Dust must not leak out where the two halves of a robot vacuum's container meet, nor slip past the filter to the blower. The seal between them is yours.

Datum: robot's centre; x left, y rearward, z up from the floor. The lower half is the dust box, with a rim at z 38.5. There its wall is 1.7 mm thick at the rear and, through draft, 1.5 mm at the front and sides. Outside, the rim runs along y 58.2 and x ±95.8 with 12 mm front corners, and along an arc of 150.4 mm radius at the rear. On both sides it steps in to x ±93.7 between y 86 and 102, where clasps pass. The upper half has a flat floor at z 39.5, with its edges at y 58 and x ±96.

Clean air leaves through a chamber inside the box, x 4 to 80.6, between the front wall and the filter at y 66. Chamber walls and filter end level with the rim and have no roof of their own. Up to 3 kPa acts across the filter.

The user opens the joint at every emptying. We build 60,000 containers a year.

The joint leaves a gap of 1 mm. Soft cellular foam 1.5 mm thick is squeezed by a third, enough to follow moulded faces without forcing the halves apart. A flat shape like this is die-cut from sheet. With adhesive on one face it stays on the upper half, out of the dust.

A band 3.5 mm wide follows the rim, set in by 0.3 mm from the upper half's edge so that it doesn't show or catch. It is at least twice as wide as the wall below, which allows for some misplacement. At the clasps it steps in with the rim.

The same sheet also roofs the clean chamber, from x 1 to 83.6 and back to y 71. It laps the chamber's side walls and covers the first 5 mm of the filter's top edge. Without this flap, dusty air could pass over the filter into the chamber.

CAD program (CadQuery, mm):

```python
"""Box gasket, in the robot's x and y. Its underside is drawn on z = 0, which is z 38 in the robot before the foam is squeezed."""

import math
import cadquery as cq

BODY_R, SKIRT_Z, LEAN = 151.5, 18, 3  # the wall's foot, and how far it leans in
BOX_HALF = 96
BOX_Y = 58
SPLIT_Z = 39.5
BOX_CORNER = 12
CLASP_Y = (86, 102)
CLASP_X = 93.9
FILTER_X = (4, 80.6)
FILTER_Y = (66, 92)
SIDES = (1, -1)  # left, right
THICKNESS = 1.5


def wall_r(z):
    """Outside radius of the leaning wall at height z."""
    return BODY_R - (z - SKIRT_Z) * math.tan(math.radians(LEAN))


def rectangle(x0, x1, y0, y1):
    """A gasket-thick plate between the given sides."""
    return (
        cq.Workplane("XY")
        .center((x0 + x1) / 2, (y0 + y1) / 2)
        .rect(abs(x1 - x0), abs(y1 - y0))
        .extrude(THICKNESS)
    )


def box_plan(z, inset=0):
    """A gasket-thick plate with the container's outline at height z."""
    plan = (
        rectangle(-BOX_HALF + inset, BOX_HALF - inset, BOX_Y + inset, 170)
        .edges("|Z")
        .fillet(BOX_CORNER - inset)
        .intersect(cq.Workplane("XY").circle(wall_r(z) - inset).extrude(THICKNESS))
    )
    for side in SIDES:
        plan = plan.cut(rectangle(side * (CLASP_X - inset), side * 100, CLASP_Y[0] - inset, CLASP_Y[1] + inset))
    return plan


result = (
    box_plan(SPLIT_Z, 0.3)
    .cut(box_plan(SPLIT_Z, 3.8))
    .union(rectangle(FILTER_X[0] - 3, FILTER_X[1] + 3, BOX_Y + 2, FILTER_Y[0] + 5))  # roof of the clean chamber
)
```
